We need the piece that joins a grapple's rotating-bearing deck to the head plate above it. Heights are from the deck's top face, and the turning axis is the centre.

- The head plate's underside is at 98 mm.
- Inside stand 24 screws on a 416 mm circle, with 30 mm washers.
- Outside, the nearest 44 mm washers of the head's bolts come to 253 mm from the axis, and the weld needs room beside them.
- Two 35 mm oil tubes leave toward +x, at height 68 mm and 20 mm to the +y side, and at 38 mm and 20 mm to the -y side. Each sits in a bought grommet for a 42 mm hole.
- A grease gun must reach a nipple at 267 degrees from +x, height 50 mm.

Count on 131 kN·m of bending at the deck, from any direction. It works outdoors, and 40 are needed a year.

The bending comes from any side, so a round tube is the natural section. At this diameter and 40 a year, a strip of S355 rolled to a ring and seam-welded is cheaper than thick tube.

The washers inside reach to 223 mm from the axis and those outside come in to 253 mm. A ring of 486 mm outside and 10 mm wall lies between 233 and 243 mm. That leaves about 10 mm on each side for washers and weld.

The weakest section lies midway in height between the two 42 mm holes, where both cut the ring. Its section modulus is about 1.54 million mm³, so 131 kN·m gives about 85 MPa, before the local peak at the holes' edges. The two tube holes are cut along x, not radially, because the tubes run parallel. The grease hole is 20 mm, wide enough for the gun's coupler. The ring is 98 mm tall with plain ends, which are welded to deck and head plate.

CAD program (CadQuery, mm):

```python
"""Neck."""

import cadquery as cq

NECK_D = 486
NECK_T = 10
NECK_H = 98
NECK_HOLE = 42
GREASE_ANGLE, GREASE_Z, GREASE_HOLE = 267, 50, 20  # a grease gun reaches the slewing ring's nipple through the neck
CASE_PORTS = [(68, 20), (38, -20)]  # height over the deck, and to the side: close, open

case_ports = (
    cq.Workplane("YZ", origin=(NECK_D / 2, 0, 0))
    .pushPoints([(y, z) for z, y in CASE_PORTS])
    .circle(NECK_HOLE / 2)
    .extrude(-2 * NECK_T)
)

grease_port = (
    cq.Workplane("YZ", origin=(NECK_D / 2, 0, GREASE_Z))
    .circle(GREASE_HOLE / 2)
    .extrude(-2 * NECK_T)
    .rotate((0, 0, 0), (0, 0, 1), GREASE_ANGLE)
)

neck = (
    cq.Workplane("XY")
    .circle(NECK_D / 2)
    .circle(NECK_D / 2 - NECK_T)
    .extrude(NECK_H)
    .cut(case_ports)
    .cut(grease_port)
)

result = neck
```
